This is the middle part of a removable heated massage head. Datum: the end face of the robot's coupling, z = 0, toward the client positive.

- Coupling: 64 mm bore, 76 mm face. A 4 mm round key at z = -3.5 reaches in to radius 30 mm.
- A captive lock ring pulls the head up by a shoulder at z = 6. It has 77.5 mm of room above that and a 73 mm hole from z = 6 to 14.
- Contact pad block: 20 mm barrel, seated at z = -16, with a 3 mm peg on radius 12.5 mm in line with the key. Its wires run down the middle.
- Heated plate: 63.96 mm spigot with an O-ring at z = 33.5, rim against z = 38. A nut, M72 x 1.5, holds it.
- The nut's bore is 72.4 mm from z = 16 to 25. An O-ring of 1.8 mm cord should drag there.
- The plate must come out for repair.
- 80 N; oil and daily wet cleaning.
- 300 a year.

Oil, wet cloths and a thread that is undone for repair point to stainless steel. Nearly every surface is round, so the body is turned from 304 bar and passivated.

A 63.96 mm pilot, 16 mm long, centres it in the coupling. A keyway 4.2 mm wide, open at the top, takes the key, so the contacts always meet in the same place. The 77 mm flange is 6 mm thick and is what the lock ring pulls on.

Below it the neck is 72 mm, threaded for the last 13 mm. The thread's relief, 69.6 mm across and 2.5 mm wide, doubles as the seat of the drag O-ring: 1.4 mm of room for 1.8 mm of cord, a squeeze of 22 %.

The 64 mm bore opens with a cone 3 mm long that leads the plate's O-ring in. Two notches in the end, 8 mm wide, let a blade lift the plate. They are only 1.5 mm deep, so the O-ring is past them before it is fully squeezed.

The part in CadQuery (millimetres):

```python
"""Head body. Here z points up toward the robot, and the coupling's end face, the brief's z = 0, is at z = -157: the brief's z is -157 less the z used here."""

import math
import cadquery as cq

SLIP = 0.04
LEAD_IN = 0.5
COUPLING_END = -157
HEAD_PILOT = 64
HEAD_FLANGE = -163
HEAD_NECK = 72
CONTACT_TOP = -173
HEAD_END = -195
PAD_D = 20
PILOT_TOP, KEY, KEY_Z, KEY_ANGLE, KEY_REACH = -141, 4, -153.5, 45, 2      # the key enters its keyway 14.5 before the head seats, the lock ring's thread catches only 13 before
PEG = 3
PEG_R = 12.5
HEAD_BORE = 64
PRY_NOTCH = (8, 1.5)                                       # two in the body's end take a blade under the plate's rim
HEAD_LEAD_IN = (0.8, 3)                                    # wide and long: the O-ring has passed the notches before the cone squeezes it
NECK_THREAD_TOP, NECK_RELIEF = CONTACT_TOP - 9, (HEAD_NECK - 2.4, 2.5)      # where the thread for the plate's nut ends, and the body's relief behind it: diameter and width


def head_body_profile():
    """The turned profile as points (diameter, z)."""
    pilot, inside, (flare, cone), (root, width) = HEAD_PILOT - SLIP, HEAD_PILOT - 8, HEAD_LEAD_IN, NECK_RELIEF
    relief = NECK_THREAD_TOP + width
    return [(HEAD_BORE, HEAD_END + cone), (HEAD_BORE + 2 * flare, HEAD_END), (HEAD_NECK, HEAD_END), (HEAD_NECK, NECK_THREAD_TOP), (root, NECK_THREAD_TOP), (root, relief), (HEAD_NECK, relief),
            (HEAD_NECK, HEAD_FLANGE), (77, HEAD_FLANGE), (77, COUPLING_END), (pilot, COUPLING_END), (pilot, PILOT_TOP),
            (PAD_D, PILOT_TOP), (PAD_D, PILOT_TOP - 4), (inside, PILOT_TOP - 4), (inside, COUPLING_END - 3), (HEAD_BORE, COUPLING_END - 3)]


def keyway():
    """Radius of its floor, its width, and where its round end is centred."""
    return HEAD_PILOT / 2 - KEY_REACH - 0.4, KEY + 0.2, KEY_Z - 0.5


inner, outer = cq.selectors.RadiusNthSelector(0), cq.selectors.RadiusNthSelector(-1)
body = (
    cq.Workplane("XZ")
    .polyline([(d / 2, z) for d, z in head_body_profile()])
    .close()
    .revolve(360, (0, 0), (0, 1))
    .faces("<Z").edges(outer).chamfer(1)
    .faces(">Z").edges(outer).chamfer(LEAD_IN)
    .faces(">Z").edges(inner).chamfer(0.3)
    .edges(outer).chamfer(0.3)                             # both rims of the flange
)

floor, width, end = keyway()
key_slot = (
    cq.Workplane("YZ", origin=(floor, 0, PILOT_TOP))
    .slot2D(2 * (PILOT_TOP - end) + width, width, 90)
    .extrude(KEY)
    .rotate((0, 0, 0), (0, 0, 1), KEY_ANGLE)
)

pry_notches = cq.Workplane("XY", origin=(0, 0, HEAD_END)).box(2 * HEAD_NECK, *PRY_NOTCH, centered=(True, True, False))

# blind hole for the pad block's peg, with the drill's point
peg_d, peg_depth = PEG + 0.1, 2.5
angle = math.radians(KEY_ANGLE)
peg_hole = (
    cq.Workplane("XZ", origin=(PEG_R * math.cos(angle), PEG_R * math.sin(angle), PILOT_TOP))
    .polyline([(0, 0.5), (peg_d / 2, 0.5), (peg_d / 2, -peg_depth), (0, -peg_depth - 0.3 * peg_d)])
    .close()
    .revolve(360, (0, 0), (0, 1))
)

result = body.cut(key_slot).cut(pry_notches).cut(peg_hole)
```
